Front jaw of a bench vise, with the slide that guides it. Lengths are from its gripping face, heights from the guide's floor.

- Guide: 55.3 mm wide, 63.3 high. At the full 130 mm opening its floor starts 132 mm behind the face, and its rear roof runs from 229 to 272.
- Nut on the floor: 30 mm wide, 46.5 high. Closed, it starts 34 mm behind the face; it must pass inside the slide.
- Screw: axis at 31.5, shank 17.9 mm. It pushes through a 26 x 1.5 mm washer seated 62.5 mm in front of the face. A 25 mm spring pack bears from inside, 50 mm in front. It is slid on from the rear and pinned from below.
- Handle: sweeps everything beyond 79 mm in front.
- Jaw plate: 125 x 20 x 10 mm, top at 136; M5 screws 75 apart, 8.5 mm into the seat.
- At least 65 mm free depth below the plate's top.
- Loads: 15 kN on the plate, 17.8 kN from the screw, 11.8 kN at floor and roof.
- 4,000 a year; filings.

Gripping 94.5 mm above the screw bends the slide with 1,420 N m. A channel open below carries this, passes over the nut and keeps filings off the thread.

It is sand cast in grey iron on its side with one core. The channel is 39 mm wide with a round roof, 7 mm below the slide's top. Bending gives about 69 MPa there. Under the throat, where the curve adds stress, the channel narrows to 34 mm and the roof is 12.5 thick. The throat's radius is 22.5 mm, and 73 mm stay free below the plate's top.

Only raised strips, 55 mm wide and 10 high, run in the guide's sides. The rest of the slide is 52 wide and needs no milling there. Chamfers of 2.5 mm at the strips' rear lead the slide back in.

The front wall is 16 mm thick, with a 26.5 mm counterbore for the washer that leaves 12.5. The nose ends 74 mm in front of the face, 5 mm clear of the handle.

CAD program (FreeCAD, mm):

```python
"""Moving jaw. x runs rearward from the gripping face; z is from the bench, with the guide's floor at z = 44."""

import FreeCAD as App
import Part
from FreeCAD import Vector
from math import acos, atan2, cos, dist, hypot, pi, radians, sin, tan

DRAFT, STOCK, EDGE, BLEND = 1.2, 2, 1.5, 2  # castings: degrees from the parting, machining stock, outer and inner radius
JAW_W = 125
JAW_TOP = 180
PLATE_H, PLATE_T = 20, 10
SCREW_Y = 37.5
SCREW_Z = JAW_TOP - PLATE_H / 2
SCREW_D = 5
SCREW_PITCH = 0.8
SCREW_TAP, SCREW_DRILL = 10, 11.5  # depths
LEDGE = JAW_TOP - PLATE_H
BLOCK_X, BLOCK_Z, CHEEK_W = (4, 26), (147.5, 178), 110  # x in front of the plate's face
SLIDE_W, WAY_W, WAY_H, SLIDE_Z = 52, 55, 10, (44, 107)
WAY_X, SLIDE_END, LEAD_IN = (10, 255), (251, 267), 2.5  # a chamfer leads the way's end into the tunnel's guides
NOSE_X, NOSE_ARC, NOSE_TAPER, NOSE_FLARE = -66, ((-66, 114), (-56, 144), (-25, 172)), 28, 29
THROAT_AT, THROAT_R, BEAD_AT, BEAD_R = (-4, 127.5), 22.5, (-67.5, 109), 6.5
BEAD_BLEND = 3
SEAT_D, SEAT_X = 26.5, -62.5  # counterbore for the thrust washer and the spindle's head
CHANNEL_W, CHANNEL_TOP, FRONT_WALL = 39, 100, 16
NECK_W, NECK_TOP, NECK_X = 34, 92.5, (10, 40)  # the channel narrows ahead of the way, to thicken the throat
AXIS_Z = 75.5
SPINDLE_HOLE = 18.5
SLOPE = tan(radians(DRAFT))


def polar(centre, radius, angle):
    return centre[0] + radius * cos(angle), centre[1] + radius * sin(angle)


def heading(start, end):
    return atan2(end[1] - start[1], end[0] - start[0])


def arc(centre, radius, start, end):
    """The middle and the end of an arc."""
    return polar(centre, radius, (start + end) / 2), polar(centre, radius, end)


def lengthwise(y):
    """Places (x, z) points in the plane at y."""
    return lambda x, z: Vector(x, y, z)


def crosswise(x):
    """Places (y, z) points in the plane at x."""
    return lambda y, z: Vector(x, y, z)


def trace(place, start, *steps):
    """A wire from start, by steps of one point for a line or two for an arc."""
    edges, at = [], place(*start)
    for step in steps:
        points = [place(*p) for p in step]
        curve = Part.Arc(at, *points) if len(points) == 2 else Part.LineSegment(at, *points)
        edges.append(curve.toShape())
        at = points[-1]
    return Part.Wire(edges)


def outline(depth):
    """The jaw's side outline at a depth from the parting, drawn in by the draft."""
    inset = depth * SLOPE
    sole = SLIDE_Z[0] - STOCK - 0.5

    # the nose, and the bead with its two blends
    nose = Part.Circle(*[Vector(x, z, 0) for x, z in NOSE_ARC])
    nose_at, nose_r = (nose.Center.x, nose.Center.y), nose.Radius
    reach, apart = BEAD_R + BEAD_BLEND, dist(BEAD_AT, nose_at)
    high = heading(BEAD_AT, nose_at) + acos(
        (reach**2 + apart**2 - (nose_r + BEAD_BLEND) ** 2) / (2 * reach * apart)
    )
    low = 2 * pi - acos((NOSE_X - BEAD_BLEND - BEAD_AT[0]) / reach)
    over, under = polar(BEAD_AT, reach, high), polar(BEAD_AT, reach, low)
    blend = BEAD_BLEND + inset
    crown = polar(nose_at, nose_r - inset, heading(nose_at, NOSE_ARC[2]))

    # the throat and the sloping end of the slide
    throat_r = THROAT_R + inset
    lip = polar(THROAT_AT, throat_r, radians(100))
    lean = (SLIDE_END[1] - SLIDE_END[0]) / (THROAT_AT[1] - THROAT_R - sole)
    back = inset * hypot(1, lean)

    return trace(
        lengthwise(-depth),
        polar(over, blend, high - pi),
        arc(over, blend, high - pi, heading(over, nose_at)),
        arc(nose_at, nose_r - inset, heading(nose_at, over), heading(nose_at, NOSE_ARC[2])),
        [(lip[0], crown[1])],
        [lip],
        arc(THROAT_AT, throat_r, radians(100), radians(270)),
        [(SLIDE_END[0] + lean * inset - back, THROAT_AT[1] - throat_r)],
        [(SLIDE_END[1] - back, sole)],
        [(NOSE_X + inset, sole)],
        [polar(under, blend, 0)],
        arc(under, blend, 0, low - pi),
        arc(BEAD_AT, BEAD_R - inset, low, high),
    )


def half_neck():
    """Half of the jaw's neck: it flares out under the jaw block, and its cheeks taper away from the block."""
    top, reach, root = BLOCK_Z[0] + 2.5, 320, -BLOCK_X[1]
    side = outline(0)
    flare_at = (-SLIDE_W / 2 - NOSE_FLARE, top - NOSE_FLARE)
    flare = Part.Face(trace(
        crosswise(-reach),
        (0, JAW_TOP),
        [(0, 0)],
        [(-SLIDE_W / 2, 0)],
        [(-SLIDE_W / 2, top - NOSE_FLARE)],
        arc(flare_at, NOSE_FLARE, 0, radians(85)),
        [(-JAW_W / 2, top + 1)],
        [(-JAW_W / 2, JAW_TOP)],
        [(0, JAW_TOP)],
    )).extrude(Vector(2 * reach, 0, 0))
    run = (CHEEK_W - SLIDE_W - 2) / 2 / tan(radians(NOSE_TAPER))
    cheeks = Part.Face(Part.makePolygon([
        Vector(x, y, 0) for x, y in (
            (root + reach, 0), (root + reach, -CHEEK_W / 2), (root, -CHEEK_W / 2),
            (root - run, -SLIDE_W / 2 - 1), (root - reach, -SLIDE_W / 2 - 1), (root - reach, 0),
            (root + reach, 0),
        )
    ])).extrude(Vector(0, 0, JAW_TOP))

    def rim(edge):
        ends = edge.discretize(3)
        at = ends[1]
        return (
            at.y < 1 - SLIDE_W / 2 and at.x < root - 1 and at.z > SLIDE_Z[0]
            and all(side.distToShape(Part.Vertex(p.x, 0, p.z))[0] < EDGE for p in ends)
        )

    blank = Part.makeLoft([side, outline(JAW_W / 2)], True, True)
    neck = blank.common(flare).common(cheeks)
    return neck.makeFillet(EDGE, [edge for edge in neck.Edges if rim(edge)])


def block_side(depth):
    """The jaw block's rounded side at a depth from the parting, drawn in by the draft."""
    corner = 2.5
    radius = corner - depth * SLOPE
    front, back = -BLOCK_X[1] + corner, -BLOCK_X[0] - corner
    low, high = BLOCK_Z[0] + corner, BLOCK_Z[1] - corner
    steps = []
    for centre, angle in (((back, low), -90), ((back, high), 0), ((front, high), 90), ((front, low), 180)):
        start, end = radians(angle), radians(angle + 90)
        steps += [[polar(centre, radius, start)], arc(centre, radius, start, end)]
    return trace(lengthwise(-depth), steps[-1][-1], *steps)


def jaw_casting():
    """The moving jaw as its pattern forms it: parted on the middle plane, with stock, without the cored channel."""
    block = Part.makeLoft([block_side(0), block_side(JAW_W / 2)], True, True)
    cheek = min(block.Faces, key=lambda face: face.CenterOfMass.y)
    block = block.makeFillet(1, cheek.Edges)

    way_z = (SLIDE_Z[1] - WAY_H, SLIDE_Z[1] + STOCK + 0.5)
    way_depth = WAY_W / 2 + STOCK
    inset = way_depth * SLOPE
    way = Part.makeWedge(
        WAY_X[0] + inset, -way_depth, way_z[0] + inset, way_z[0], WAY_X[0],
        WAY_X[1] - inset, 0, way_z[1] - inset, way_z[1], WAY_X[1],
    )

    def brow(edge):
        """Where the nose runs into the front of the block."""
        at = edge.CenterOfMass
        return (
            NOSE_ARC[2][1] - 3 < at.z < BLOCK_Z[1] - 3 and at.y < -1
            and all(abs(p.x + BLOCK_X[1] + p.y * SLOPE) < 0.01 for p in edge.discretize(3))
        )

    def under_way(edge):
        at = edge.CenterOfMass
        return (
            100 < at.x < 160 and abs(at.y + SLIDE_W / 2) < 1
            and way_z[0] - 1 < at.z < way_z[0] + 2
        )

    half = half_neck().fuse(way).removeSplitter()
    half = half.makeFillet(BLEND, [edge for edge in half.Edges if under_way(edge)])
    half = half.fuse(block).removeSplitter()
    half = half.makeFillet(1, [edge for edge in half.Edges if brow(edge)])
    return half.fuse(half.mirror(Vector(0, 0, 0), Vector(0, 1, 0))).removeSplitter()


def channel_core(sole=SLIDE_Z[0] - 15, end=SLIDE_END[1] + 25):
    """The slide's round-roofed channel, open below and behind, narrower and lower under the throat."""
    neck, full = (NECK_W / 2, NECK_TOP), (CHANNEL_W / 2, CHANNEL_TOP)
    sections = []
    for x, (r, top) in ((NOSE_X + FRONT_WALL, neck), (NECK_X[0], neck), (NECK_X[1], full), (end, full)):
        foot = r + (top - r - sole) * SLOPE
        sections.append(trace(
            crosswise(x),
            (r, top - r),
            [(foot, sole)],
            [(-foot, sole)],
            [(-r, top - r)],
            [(0, top), (r, top - r)],
        ))
    core = Part.makeLoft(sections, True, True)
    front = min(core.Faces, key=lambda face: face.CenterOfMass.x)
    edges = sorted(front.Edges, key=lambda edge: edge.CenterOfMass.z)
    return core.makeFillet(3, edges[1:])  # all but the foot


jaw = jaw_casting().cut(channel_core())

# the plate's rebate and two tapped holes
jaw = jaw.cut(Part.makeBox(2 * PLATE_T, JAW_W + 2, PLATE_H, Vector(-PLATE_T, -JAW_W / 2 - 1, LEDGE)))
for diameter, depth in ((SCREW_D, SCREW_TAP), (SCREW_D - SCREW_PITCH, SCREW_DRILL)):
    for y in (-SCREW_Y, SCREW_Y):
        jaw = jaw.cut(Part.makeCylinder(diameter / 2, depth, Vector(-PLATE_T, y, SCREW_Z), Vector(-1, 0, 0)))

# the sole
jaw = jaw.cut(Part.makeBox(800, 2 * JAW_W, SLIDE_Z[0], Vector(-400, -JAW_W, 0)))

# the way's top and sides
way_cut = Part.makeBox(
    WAY_X[1], 2 * WAY_W, 3 * WAY_H, Vector(WAY_X[0] - 1, -WAY_W, SLIDE_Z[1] - 1.5 * WAY_H)
)
way_kept = Part.makeBox(
    WAY_X[1], WAY_W, 2 * WAY_H, Vector(WAY_X[0] - 1, -WAY_W / 2, SLIDE_Z[1] - 2 * WAY_H)
)
jaw = jaw.cut(way_cut.cut(way_kept))

# the way's lead-in
jaw = jaw.cut(
    Part.makeBox(WAY_H, WAY_W, WAY_H, Vector(0, -WAY_W / 2, 0))
    .rotated(Vector(0, 0, 0), Vector(0, 1, 0), 45)
    .translated(Vector(WAY_X[1] - LEAD_IN, 0, SLIDE_Z[1]))
)
for way in (-1, 1):
    jaw = jaw.cut(
        Part.makeBox(WAY_H, WAY_H, WAY_H)
        .rotated(Vector(0, 0, 0), Vector(0, 0, 1), -45)
        .translated(Vector(WAY_X[1] - LEAD_IN, way * WAY_W / 2, SLIDE_Z[1] - WAY_H))
    )

# the spindle's seat and hole
jaw = jaw.cut(Part.makeCylinder(SEAT_D / 2, 5, Vector(SEAT_X, 0, AXIS_Z), Vector(-1, 0, 0)))
jaw = jaw.cut(Part.makeCylinder(SPINDLE_HOLE / 2, FRONT_WALL, Vector(SEAT_X, 0, AXIS_Z), Vector(1, 0, 0)))

result = jaw.removeSplitter()
Part.show(result)
```
